Background: soft strips under a pool cleaner guide dirt on the floor toward its suction mouth. Four are fitted to each machine, so 120,000 are needed a year.

Requirements:
- Each is held by its upper edge between a flat roof and a screwed plate. The plate has a pocket 7.8 mm wide, 88.8 mm long and 1.2 mm deep, and from there a slot 2.7 x 85.4 mm through to its underside, 2.5 mm below the roof.
- The pool's floor is 16 mm below the roof. Fittings up to 5 mm high must pass under the strip, but it should end as close above them as is practical.
- It must give way to stones and higher edges, from either direction, and spring back.
- It may not pull out or rattle, and has no fastener of its own.
- It stays in chlorinated water.

A T-shaped section holds itself. The head is 7 mm wide and 88 mm long, wider than the slot below, so the strip can't pull through. At 1.5 mm it is 0.3 mm thicker than its pocket is deep, and the plate squeezes it tight.

The blade reaches 10 mm below the roof. That leaves 6 mm to the floor, 1 mm more than the highest fitting. It is 2.4 mm thick at its root, with 0.15 mm of room on each side in the slot, and narrows to about 1.8 mm at the tip. The taper is the mould's draft, and it also makes the tip a little more supple, though the blade still bends most where it leaves the plate. The section is symmetrical, so it yields equally both ways.

TPE is soft enough for this and can be injection moulded in short cycles, which counts at 120,000 a year. The mould parts through the head, away from the working edge.

The model, in build123d:

```python
"""Squeegee. Its head lies under z = 0."""

import math
from build123d import *

FLAP_T = 1.5
SQUEEGEE_FROM = 22
SQUEEGEE_TO = 107
SQUEEGEE_TIP_Z = 6
HOLDER_Z = 16


def tan(degrees):
    return math.tan(math.radians(degrees))


def spot(u, v, level, axis):
    """A point of a sketch that lies square to the axis: (y, z) for x, (x, z) for y, (x, y) for z."""
    return Vector({"x": (level, u, v), "y": (u, level, v), "z": (u, v, level)}[axis])


def oblong(u0, u1, v0, v1, radius=0):
    return [(u0, v0, radius), (u1, v0, radius), (u1, v1, radius), (u0, v1, radius)]


def contour(corners, level=0, axis="z", grow=0):
    """A closed outline through corners (u, v, radius), moved outward by grow."""
    points = [Vector(c[0], c[1]) for c in corners]
    hand = math.copysign(1, sum(a.cross(b).Z for a, b in zip(points, points[1:] + points[:1])))
    bends = []
    for k, (p, corner) in enumerate(zip(points, corners)):
        come, go = (p - points[k - 1]).normalized(), (points[(k + 1) % len(points)] - p).normalized()
        p = p + Vector(come.Y + go.Y, -come.X - go.X) * (hand * grow / (1 + come.dot(go)))
        if len(corner) > 2 and corner[2]:
            radius = max(corner[2] + grow * math.copysign(1, hand * come.cross(go).Z), 0.2)
            half = math.acos(come.dot(go)) / 2
            leg = radius * math.tan(half)
            bend = [p - come * leg, p + (go - come).normalized() * (radius / math.cos(half) - radius), p + go * leg]
        else:
            bend = [p]
        bends.append([spot(q.X, q.Y, level, axis) for q in bend])
    edges = []
    for bend, following in zip(bends, bends[1:] + bends[:1]):
        edges += [Edge.make_three_point_arc(*bend)] if len(bend) > 1 else []
        edges.append(Edge.make_line(bend[-1], following[0]))
    return Wire(edges)


def prism(corners, start, end, draft=0, axis="z", grow=0):
    """The outline drawn from start to end along the axis; it narrows by the draft on the way."""
    first = contour(corners, start, axis, grow)
    if not draft:
        return Solid.extrude(Face(first), spot(0, 0, end - start, axis))
    last = contour(corners, end, axis, grow - tan(draft) * abs(end - start))
    faces = Solid.make_loft([first, last], ruled=True).faces()
    flats = [Face(Wire.make_polygon([e @ 0 for e in f.outer_wire().order_edges()])) if f.geom_type == GeomType.BSPLINE and all(abs(e.length - (e @ 1 - e @ 0).length) < 1e-6 for e in f.edges()) else f for f in faces]
    return Solid(Shell(flats))


half = (SQUEEGEE_TO - SQUEEGEE_FROM) / 2
with BuildPart() as squeegee:
    add(prism(oblong(-3.5, 3.5, -half - 1.5, half + 1.5, 1), 0, -FLAP_T))
    add(prism(oblong(-1.2, 1.2, -half, half, 0.8), -FLAP_T, SQUEEGEE_TIP_Z - HOLDER_Z, 2))

result = squeegee.part
```
